The last gear of a micro servo turns the horn with 0.147 N m at stall, 98 degrees each way to its stops; 200,000 a year. Heights are from the top of the gear below, which supports it. A sensor shaft comes up its axis and must turn with it: 1.4 mm round to 1.15, then with a flat leaving 1.1 mm, to 2.95. The driver, 5.6 mm away, has 7 teeth of module 0.35 (shift 0.65, tip diameter 3.45 mm), full up to 3.45, and turns 3.29 times as fast. The housing is 9.5 mm across inside, with a ceiling at 4.25 and a 4.86 mm bore through it to 5.85. Two stop ribs hang 0.85 mm from the ceiling, outside a radius of 2.9 mm, their faces 118 degrees each side of neutral. Above 5.95 sits a horn with a 4.8 mm, 20-tooth spline and a 2 mm thread-forming screw. The piece itself may not pass 9.25.

One piece does five jobs here: wheel, stop, bearing, sensor drive and horn spline. I injection mould it in acetal, which slides well and hardly changes size in damp air. The wheel has 23 teeth and is 3.2 mm wide. Stall puts 147 / 4.29 = 34 N on it, an estimated 64 MPa at the root against a yield of 65, so there is no reserve and stall life must be tested.

A 40-degree lug on the wheel meets the ribs at 98 degrees. Inside it a 5.6 mm shoulder takes upward thrust, 0.05 mm below the ceiling, and the 4.8 mm journal runs in the bore with 0.06 mm of play. The sensor shaft enters with its round first, which takes the bending; the flat above is 0.015 mm tight, so the sensor follows without play. A ring cored 1.9 mm deep under the wheel thins its thick middle. Three gates lie in a sunk ring. A 1.6 mm pilot, 5 mm deep, takes the horn screw.

The model, in CadQuery:

```python
"""Output gear, spline up. z = 0 is the wheel's underside, drawn 0.05 above the top of the gear below.

WELL, TOWER_TOP, SPLINE_FOOT and the like are heights in the whole servo, where that underside lies at OUTPUT_Z.
"""

import math
import cadquery as cq

INSIDE_R = 0.25
WALL = 1.0
FEATURE_DRAFT = 1.0  # degrees, on the coring's walls
LEAD_IN = 0.2
WELL = 15.3
TOWER_TOP = 24.7
TOWER_CEILING = TOWER_TOP - WALL
AXES_APART = 5.6  # the driver's axis and this gear's
STAGE_4 = (0.35, AXES_APART, (7, 0.65, 3.45), (23, 0.58, 9.14))
PRESSURE_ANGLE = 20
TOOTH_THINNING, ROOT_ROUND = 0.05, 0.35  # in modules: taken off each tooth, and the height of the round root
TIP_CLEARANCE = 0.05
END_PLAY = 0.05  # at each thrust face, three to a stack
WHEEL_GAP, DECK_GAP = 0.3, 0.2  # between wheels that overlap, and under the first: more than they can float and tilt
FACE_1, FACE_2, FACE_3, FACE_4 = 0.6, 1.0, 1.5, 3.2  # wheels' widths
GEAR_1_Z = WELL + DECK_GAP
GEAR_2_Z = GEAR_1_Z + FACE_1 + WHEEL_GAP
GEAR_3_Z = GEAR_2_Z + FACE_2 + WHEEL_GAP
OUTPUT_Z = GEAR_3_Z + FACE_3 + WHEEL_GAP
LIGHT_PRESS = 0.015
GATE_R = 3.1
GATE_WELL_D = 0.9
GATE_WELL_DEPTH = 0.25
SPLINE_D, SPLINE_ROOT_D, SPLINE_TEETH = 4.8, 4.4, 20  # 9 g servo horn spline
SPLINE_FOOT, SPLINE_TOP, SPLINE_CHAMFER = 25.4, 28.7, 0.4
HORN_PILOT, HORN_PILOT_DEPTH = 1.6, 5.0  # for the 2 mm thread-forming screw
SHOULDER_D = 5.6
CORING_D, HUB_D, CORING_DEPTH = 5.4, 3.2, 1.9
SEAT_ROOM = 0.2  # beyond the step and the end of the sensor's shaft, which take no thrust
LUG_ANGLE = 40
LUG_R = 4.55
LUG_GAP = 0.1
POT_SHAFT_D = 1.4
POT_FLAT = 1.1
POT_ROUND_IN, POT_FLAT_L = 1.1, 1.8  # in the output gear: first the round, which takes the bending, then the flat


def polar(radius, degrees):
    return radius * math.cos(math.radians(degrees)), radius * math.sin(math.radians(degrees))


def gear_outline(module, centres, gear, mate, first_tooth):
    """Involute spur teeth with round roots that clear the mate's tips; one tooth is centred on the angle first_tooth."""
    teeth, shift, tip_d = gear
    alpha = math.radians(PRESSURE_ANGLE)
    base_r = module * teeth / 2 * math.cos(alpha)
    tip_r = tip_d / 2
    root_r = centres - mate[2] / 2 - TIP_CLEARANCE
    foot_r = root_r + ROOT_ROUND * module
    start_r = max(base_r, foot_r)
    half_at_base = (math.pi / 2 + 2 * shift * math.tan(alpha) - TOOTH_THINNING) / teeth + math.tan(alpha) - alpha

    def half_angle(radius):
        roll = math.acos(min(base_r / radius, 1))
        return math.degrees(half_at_base - math.tan(roll) + roll)

    radii = [start_r + (tip_r - start_r) * share for share in (0, 0.15, 0.4, 0.7, 1)]
    pitch, foot = 360 / teeth, half_angle(start_r)
    outline = cq.Workplane("XY").moveTo(*polar(foot_r, first_tooth - foot))
    for k in range(teeth):
        mid = first_tooth + k * pitch
        if start_r > foot_r:
            outline = outline.lineTo(*polar(start_r, mid - foot))
        outline = (
            outline.spline([polar(r, mid - half_angle(r)) for r in radii[1:]], includeCurrent=True)
            .threePointArc(polar(tip_r, mid), polar(tip_r, mid + half_angle(tip_r)))
            .spline([polar(r, mid + half_angle(r)) for r in radii[-2::-1]], includeCurrent=True)
        )
        if start_r > foot_r:
            outline = outline.lineTo(*polar(foot_r, mid + foot))
        outline = outline.threePointArc(polar(root_r, mid + pitch / 2), polar(foot_r, mid + pitch - foot))
    return outline.close()


def wheel_outline(stage, mate_at):
    """The stage's wheel, with a gap toward its pinion."""
    module, centres, pinion, wheel = stage
    return gear_outline(module, centres, wheel, pinion, mate_at + 180 / wheel[0])


def flatted_outline(diameter, across, under=0.0):
    """A shaft's D section, its flat toward +x."""
    radius = (diameter - under) / 2
    flat_x = across - (diameter + under) / 2
    half_flat = math.sqrt(radius**2 - flat_x**2)
    return (
        cq.Workplane("XY")
        .moveTo(flat_x, -half_flat)
        .threePointArc((-radius, 0), (flat_x, half_flat))
        .close()
    )


shoulder_top, lug_top = TOWER_CEILING - END_PLAY - OUTPUT_Z, TOWER_CEILING - LUG_GAP - OUTPUT_Z
spline_foot, top = SPLINE_FOOT - OUTPUT_Z, SPLINE_TOP - OUTPUT_Z

# Wheel, stop lug, thrust shoulder, journal and the spline's blank
lug = (
    cq.Workplane("XY", origin=(0, 0, FACE_4))
    .moveTo(*polar(SPLINE_D / 2, -LUG_ANGLE / 2))
    .lineTo(*polar(LUG_R, -LUG_ANGLE / 2))
    .threePointArc((LUG_R, 0), polar(LUG_R, LUG_ANGLE / 2))
    .lineTo(*polar(SPLINE_D / 2, LUG_ANGLE / 2))
    .threePointArc((SPLINE_D / 2, 0), polar(SPLINE_D / 2, -LUG_ANGLE / 2))
    .close()
    .extrude(lug_top - FACE_4)
)
gear = (
    wheel_outline(STAGE_4, 180)
    .extrude(FACE_4)
    .union(lug)
    .union(cq.Workplane("XY").circle(SHOULDER_D / 2).extrude(shoulder_top))
    .union(cq.Workplane("XY").circle(SPLINE_D / 2).extrude(top))
    .faces(">Z")
    .edges()
    .chamfer(SPLINE_CHAMFER)
)

# Spline's grooves
depth, pitch = (SPLINE_D - SPLINE_ROOT_D) / 2, math.pi * SPLINE_D / SPLINE_TEETH
grooves = (
    cq.Sketch()
    .parray(SPLINE_ROOT_D / 2, 0, 360, SPLINE_TEETH)
    .polygon([
        (0, -pitch / 12),
        (1.25 * depth, -0.42 * pitch),
        (1.25 * depth, 0.42 * pitch),
        (0, pitch / 12),
        (0, -pitch / 12),
    ])
)
gear = gear.cut(cq.Workplane("XY", origin=(0, 0, spline_foot)).placeSketch(grooves).extrude(top - spline_foot))

# Coring under the wheel with the gates' ring well, seat of the sensor's shaft and the horn screw's pilot
lean = CORING_DEPTH * math.tan(math.radians(FEATURE_DRAFT))
coring = (
    cq.Workplane("XZ")
    .polyline([
        (HUB_D / 2, 0),
        (CORING_D / 2, 0),
        (CORING_D / 2 - lean, CORING_DEPTH),
        (HUB_D / 2 + lean, CORING_DEPTH),
    ])
    .close()
    .revolve(360, (0, 0), (0, 1))
    .faces(">Z")
    .edges()
    .fillet(INSIDE_R)
)
gate_well = (
    cq.Workplane("XY")
    .circle(GATE_R + GATE_WELL_D / 2)
    .circle(GATE_R - GATE_WELL_D)
    .extrude(GATE_WELL_DEPTH)
)
gear = (
    gear.cut(coring)
    .cut(gate_well)
    .cut(flatted_outline(POT_SHAFT_D, POT_FLAT, LIGHT_PRESS).extrude(POT_ROUND_IN + POT_FLAT_L + SEAT_ROOM))
    .cut(cq.Workplane("XY").circle(POT_SHAFT_D / 2).extrude(POT_ROUND_IN + SEAT_ROOM))
    .cut(cq.Workplane(obj=cq.Solid.makeCone(POT_SHAFT_D / 2 + LEAD_IN, POT_SHAFT_D / 2, LEAD_IN)))
    .faces(">Z")
    .workplane(origin=(0, 0, top))
    .cskHole(HORN_PILOT, HORN_PILOT + 2 * LEAD_IN, 90, depth=HORN_PILOT_DEPTH)
)

result = gear
```
